This plate carries a small syringe pump: drive below, syringe above, host screws in its margins. Datum: x = 0 at the rear upright's outer face, y = 0 on the screw axis, heights from the underside.

- Uprights 5 mm thick, centred at x = 2.5 and 85.5: M3 screws from above at y = ±10, 2 mm dowels at y = ±16.
- Two rails, 7 x 57 mm, from x = 6.5, centred at y = ±17.5, seated at height 1. M2 screws from below, every 15 mm from x = 12.5. The near rail needs a datum edge; the far one floats.
- A pusher arm 10 mm wide sweeps x = 12 to 58.5.
- Saddles at x = 73.5 and 131.5: tongues 25.45 x 5.45 mm with full-round ends, feet at heights 4.1 and 4.0, M3 countersunk screws from below at y = ±10.
- Host: M3 clearance at x = 3 and 141, y = ±24.
- Load: 60 N along the syringe, tipping the rails with 2.5 N m.
- 500 a year.

Every neighbour is located from this plate, so I mill it from 6061-T6 and anodise it. Rail grooves, dowel holes and arm slot are cut from below in one set-up, which keeps the drive in line.

The plate is 6 mm thick. That leaves 5 mm of M2 thread above the 1 mm rail grooves, and 3 mm under the sunk heads of the upright screws. The grooves are 7.4 mm wide for 7 mm rails. The near groove is shifted so that its outer wall touches the rail; the far one leaves 0.2 mm each side.

The slot is 47.5 x 16 mm: 0.5 mm clear at each end of the arm's sweep and 3 mm at each side. The saddle pockets are 1.9 and 2.0 mm deep, to give the two foot heights. The plate runs 1.4 mm past the rear upright, which leaves 0.8 mm of wall beside the counterbores. Its 55 mm width leaves 1.8 mm outside the host holes.

CAD program (FreeCAD, mm):

```python
"""Top plate."""

import math
import FreeCAD as App
import Part
from FreeCAD import Vector

EDGE_BREAK = 0.3
LEAD_IN = 0.3
DRILL_ANGLE = 140
M2 = 2
M3 = 3
M3_CLEAR = 3.4
M3_CBORE = 6.2
M3_HEAD_H = 3
M3_CSK = 2.24 * M3                                       # ISO 10642 head
DOWEL_D = 2
DOWEL_DRILL, DOWEL_REAM_DEPTH, DOWEL_DRILL_DEPTH = 1.8, 3.2, 3.8
PLATE_T = 5
BOX_L = 88
TOP_L, TOP_T = 146, 6
TOP_W = 55                                               # covers the guide blocks
TOP_LIP = 1.4                                            # long enough to leave a wall round the sunk screws
UPRIGHT_XS = (PLATE_T / 2, BOX_L - PLATE_T / 2)
FRAME_SCREW_Y = 10
FRAME_DOWEL_Y = 16
ARM_SLOT_W, SLOT_R, ARM_SLOT_PLAY = 16, 3, 0.5           # the arm stays clear of the slot's ends
HOST_XS, HOST_Y = (3, 141), 24                           # M3 screws into the host instrument
RAIL_X0 = 6.5
RAIL_L = 57
RAIL_W = 7
RAIL_Y = 17.5
RAIL_HOLES = 4
RAIL_PITCH = 15
RAIL_SINK, RAIL_GROOVE_L, RAIL_GROOVE_W, RAIL_GROOVE_R = 1, RAIL_L + 3.5, 7.4, 1.5
RAIL_GROOVE_YS = ((RAIL_GROOVE_W - RAIL_W) / 2 - RAIL_Y, RAIL_Y)  # rail 1 lies against its groove's outer wall, the datum; rail 2 floats and follows it
NUT_FLANGE_T = 4
COUPLING_X0 = 58.5
CARRIAGE_X0 = 29.5
CARRIAGE_T = 15
CLAMP_XS = (73.5, 131.5)
CLAMP_GAP = 0.2
CLAMP_SHIFTS = (CLAMP_GAP / 2, 0)                        # so the rear saddle stands that much higher, and its closed seat is centred on the syringe axis
KNOB_Y = 10
POCKET_W = 5.5
POCKET_DEPTH = 2
POCKET_L = 2 * KNOB_Y + POCKET_W
X_BUTTON = CARRIAGE_X0 + CARRIAGE_T
REAR_STOP, FRONT_STOP = PLATE_T - (CARRIAGE_X0 - NUT_FLANGE_T - M3_HEAD_H), COUPLING_X0 - X_BUTTON
ARM_SLOT_X0, ARM_SLOT_L = CARRIAGE_X0 + REAR_STOP - ARM_SLOT_PLAY, CARRIAGE_T + FRONT_STOP - REAR_STOP + 2 * ARM_SLOT_PLAY


def both_sides(xs, y):
    return [(x, side * y) for x in xs for side in (-1, 1)]


FRAME_SCREWS = both_sides(UPRIGHT_XS, FRAME_SCREW_Y)
TOP_DOWELS = both_sides(UPRIGHT_XS, FRAME_DOWEL_Y)
SADDLE_SCREWS = both_sides(CLAMP_XS, KNOB_Y)
HOST_HOLES = both_sides(HOST_XS, HOST_Y)
RAIL_HOLE_XS = [RAIL_L / 2 + (k - (RAIL_HOLES - 1) / 2) * RAIL_PITCH for k in range(RAIL_HOLES)]
RAIL_SCREWS = both_sides([RAIL_X0 + x for x in RAIL_HOLE_XS], RAIL_Y)
UP = Vector(0, 0, 1)
DOWN = Vector(0, 0, -1)


def point_length(d):
    return d / 2 / math.tan(math.radians(DRILL_ANGLE / 2))


def rounded_block(x0, y, length, width, height, r):
    """Block on z = 0 with rounded upright edges, centred on y."""
    block = Part.makeBox(length, width, height, Vector(x0, y - width / 2, 0))
    return block.makeFillet(r, [e for e in block.Edges if e.BoundBox.ZLength > height / 2])


def slot_block(x, length, width, z, height):
    """Round-ended block along y, centred on y = 0."""
    r = width / 2
    y = length / 2 - r
    a, b = Vector(x + r, -y, z), Vector(x + r, y, z)
    c, d = Vector(x - r, y, z), Vector(x - r, -y, z)
    outline = Part.Wire([
        Part.LineSegment(a, b).toShape(),
        Part.Arc(b, Vector(x, y + r, z), c).toShape(),
        Part.LineSegment(c, d).toShape(),
        Part.Arc(d, Vector(x, -y - r, z), a).toShape(),
    ])
    return Part.Face(outline).extrude(Vector(0, 0, height))


def countersunk_hole(start, way, d, sink_d, depth):
    """Hole with a 90 degree countersink, going the given way."""
    return [
        Part.makeCylinder(d / 2, depth, start, way),
        Part.makeCone(sink_d / 2, d / 2, (sink_d - d) / 2, start, way),
    ]


def chamfered_hole(start, way, d, depth):
    return countersunk_hole(start, way, d, d + 2 * LEAD_IN, depth)


def drilled_hole(start, way, d, depth):
    return [
        Part.makeCylinder(d / 2, depth, start, way),
        Part.makeCone(d / 2, 0, point_length(d), start + way * depth, way),
    ]


def dowel_hole(start, way, d):
    return (chamfered_hole(start, way, d, DOWEL_REAM_DEPTH)
            + drilled_hole(start, way, DOWEL_DRILL, DOWEL_DRILL_DEPTH))


plate = Part.makeBox(TOP_L, TOP_W, TOP_T, Vector(-TOP_LIP, -TOP_W / 2, 0))
plate = plate.cut(rounded_block(ARM_SLOT_X0, 0, ARM_SLOT_L, ARM_SLOT_W, TOP_T, SLOT_R))
plate = plate.Solids[0]
plate = plate.makeChamfer(EDGE_BREAK, [e for e in plate.Edges if abs(e.CenterOfMass.z - TOP_T / 2) > TOP_T / 2 - 0.01])

groove_x0 = RAIL_X0 + (RAIL_L - RAIL_GROOVE_L) / 2
for y in RAIL_GROOVE_YS:
    plate = plate.cut(rounded_block(groove_x0, y, RAIL_GROOVE_L, RAIL_GROOVE_W, RAIL_SINK, RAIL_GROOVE_R))

for x, y in RAIL_SCREWS:
    plate = plate.cut(Part.makeCylinder(M2 / 2, TOP_T, Vector(x, y, 0)))

for x, y in FRAME_SCREWS:
    plate = plate.cut([
        Part.makeCylinder(M3_CLEAR / 2, TOP_T, Vector(x, y, TOP_T), DOWN),
        Part.makeCylinder(M3_CBORE / 2, M3_HEAD_H, Vector(x, y, TOP_T), DOWN),
    ])

for x, shift in zip(CLAMP_XS, CLAMP_SHIFTS):
    depth = POCKET_DEPTH - shift
    plate = plate.cut(slot_block(x, POCKET_L, POCKET_W, TOP_T - depth, depth))

for x, y in SADDLE_SCREWS:
    plate = plate.cut(countersunk_hole(Vector(x, y, 0), UP, M3_CLEAR, M3_CSK, TOP_T))

for x, y in HOST_HOLES:
    plate = plate.cut(chamfered_hole(Vector(x, y, TOP_T), DOWN, M3_CLEAR, TOP_T))

for x, y in TOP_DOWELS:
    plate = plate.cut(dowel_hole(Vector(x, y, 0), UP, DOWEL_D))

result = plate.removeSplitter()
Part.show(result)
```
